- Ties a landing leg's socket to the two decks of a drone's frame. Two per aircraft, 4,000 a year.
- Datum, mm: u outboard from the centre plane, h up from the lower deck; y fore and aft from the leg.
- The decks are 30 apart. Each has 4.5 holes at y ±12 and 3 mm pin holes at y ±6.5: lower deck u 63.1, upper deck u 53.8.
- The leg's axis leans inward by 25 degrees and passes u 87.5 at h 0.
- The socket has a tongue 18 wide, its flat 12 inboard of the axis, with shoulders 7.5 inboard. In the flat are two M5 threads, 19.3 and 30.3 up the axis from h 0.
- Hard landing: 26 N m that splays the leg. Drag on the ground: 50 N fore and aft, 0.35 m down the leg.
- Outdoors, but under a shell.

Two level faces, two slanted ones and holes from three directions suit milling from 6061 plate. The slanted channel and its screw holes are cut on an angle plate.

The block fills the 30 mm between the decks and is 32 wide. The channel is 18.04 mm wide, so the tongue fits closely and takes the drag: 17.5 N m over about 22 mm of lever is 0.8 kN on its sides, which the screws don't see. The cheeks stay 0.2 mm off the socket's shoulders, so that the flat seats first.

Splaying pulls on the two M5 with up to 1.3 kN. Their heads sink 6 mm into the back and leave 10 mm of metal under them.

Each deck gets two M4 threads, 7.5 deep, and two 3 mm pin holes. The pins carry the shear and the screws only clamp.

CAD program (build123d, mm):

```python
"""Leg block. x is the brief's u; z is measured from the ground, so that h 0, the lower deck's top, lies at z = 312.5."""

import math
from build123d import *

CUT = Mode.SUBTRACT
SIDES = (1, -1)
CLEAR = {2.2: 2.5, 2.5: 2.9, 2.9: 3.2, 3: 3.4, 4: 4.5, 5: 5.5}  # clearance holes
DOWEL = 3
DECK, LOWER_DECK, BLOCK_HEIGHT = 1.5, 311, 30
BLOCK_FLOOR = LOWER_DECK + DECK
UPPER_DECK = BLOCK_FLOOR + BLOCK_HEIGHT
SPLAY = 25
SKID_X = 226
CAP_D = 31
LEG_FLAT = 12
LEG_SCREWS_Z = (347, 358)
LEG_BLOCK = (16, 32)
LEG_TONGUE = 18
LEG_REBATE = 7.5
LEG_SCREW_SEAT = 22


def sin(degrees):
    return math.sin(math.radians(degrees))


def cos(degrees):
    return math.cos(math.radians(degrees))


def leg_frame(side):
    return Rot(0, 0, 90 - 90 * side) * Pos(SKID_X, 0, CAP_D / 2) * Rot(0, -SPLAY, 0)


def leg_x(z, inside=0):
    """Where the leg's axis, or a line beside it, passes the height z."""
    return SKID_X - (z - CAP_D / 2) * sin(SPLAY) / cos(SPLAY) - inside / cos(SPLAY)


def leg_block_holes(top, y):
    z = UPPER_DECK - 5 if top else BLOCK_FLOOR + 5
    return [(round(leg_x(z, LEG_FLAT + LEG_BLOCK[0] / 2), 1), side * y) for side in SIDES]


def leg_block_screws(top):
    return leg_block_holes(top, 12)


def leg_block_dowels(top):
    return leg_block_holes(top, 6.5)


def outline(points, plane=Plane.XY):
    """A face through points (u, v) or (u, v, corner radius)."""
    with BuildSketch(plane) as sketch:
        with BuildLine():
            Polyline(*[p[:2] for p in points], close=True)
        make_face()
        for point in points:
            if len(point) > 2:
                fillet(sketch.vertices().sort_by_distance((*point[:2], 0))[0], point[2])
    return sketch.sketch


def prism(points, axis, start, end, mode=Mode.ADD):
    """An outline in (y, z), (x, z) or (x, y), extruded along X, Y or Z."""
    plane, direction = {"X": (Plane.YZ.offset(start), (1, 0, 0)), "Y": (Plane.XZ.offset(-start), (0, 1, 0)), "Z": (Plane.XY.offset(start), (0, 0, 1))}[axis]
    extrude(outline(points, plane), amount=end - start, dir=direction, mode=mode)


def span(middle, size):
    return middle - size / 2, middle + size / 2


def rods(d, points, axis, start, end, mode=Mode.ADD):
    """Round bosses or holes along an axis."""
    middle = (start + end) / 2
    with Locations(*[{"X": (middle, u, v), "Y": (u, middle, v), "Z": (u, v, middle)}[axis] for u, v in points]):
        Cylinder(d / 2, abs(end - start), rotation={"X": (0, 90, 0), "Y": (90, 0, 0), "Z": (0, 0, 0)}[axis], mode=mode)


def holes(d, points, axis, start, end):
    rods(d, points, axis, start, end, CUT)


LEG_CHEEK, LEG_CHANNEL, LEG_BACK = LEG_REBATE + 0.2, LEG_TONGUE + 0.04, LEG_FLAT + LEG_BLOCK[0]
LEG_BLOCK_SIDE = [(leg_x(z, inside), z) for z, inside in ((BLOCK_FLOOR, LEG_CHEEK), (UPPER_DECK, LEG_CHEEK), (UPPER_DECK, LEG_BACK), (BLOCK_FLOOR, LEG_BACK))]
LEG_BLOCK_TAP, LEG_BLOCK_DRILL, LEG_COUNTERBORE = 7.5, 9.5, 9

with BuildPart() as block:
    prism(LEG_BLOCK_SIDE, "Y", *span(0, LEG_BLOCK[1]))
    with Locations(leg_frame(1) * Pos(-LEG_FLAT, 0, LEG_SCREWS_Z[0])):
        Box(10, LEG_CHANNEL, 60, align=(Align.MIN, Align.CENTER, Align.CENTER), mode=CUT)
    with Locations(*[leg_frame(1) * Pos(-LEG_BACK, 0, z) * Rot(0, -90, 0) for z in LEG_SCREWS_Z]):
        CounterBoreHole(CLEAR[5] / 2, LEG_COUNTERBORE / 2, LEG_BACK - LEG_SCREW_SEAT, LEG_BLOCK[0] + 1)
    for top, z, inward in ((True, UPPER_DECK, -1), (False, BLOCK_FLOOR, 1)):
        holes(3.3, leg_block_screws(top), "Z", z, z + inward * LEG_BLOCK_DRILL)
        holes(4, leg_block_screws(top), "Z", z, z + inward * LEG_BLOCK_TAP)
        holes(DOWEL, leg_block_dowels(top), "Z", z, z + inward * LEG_BLOCK_DRILL)

result = block.part
```
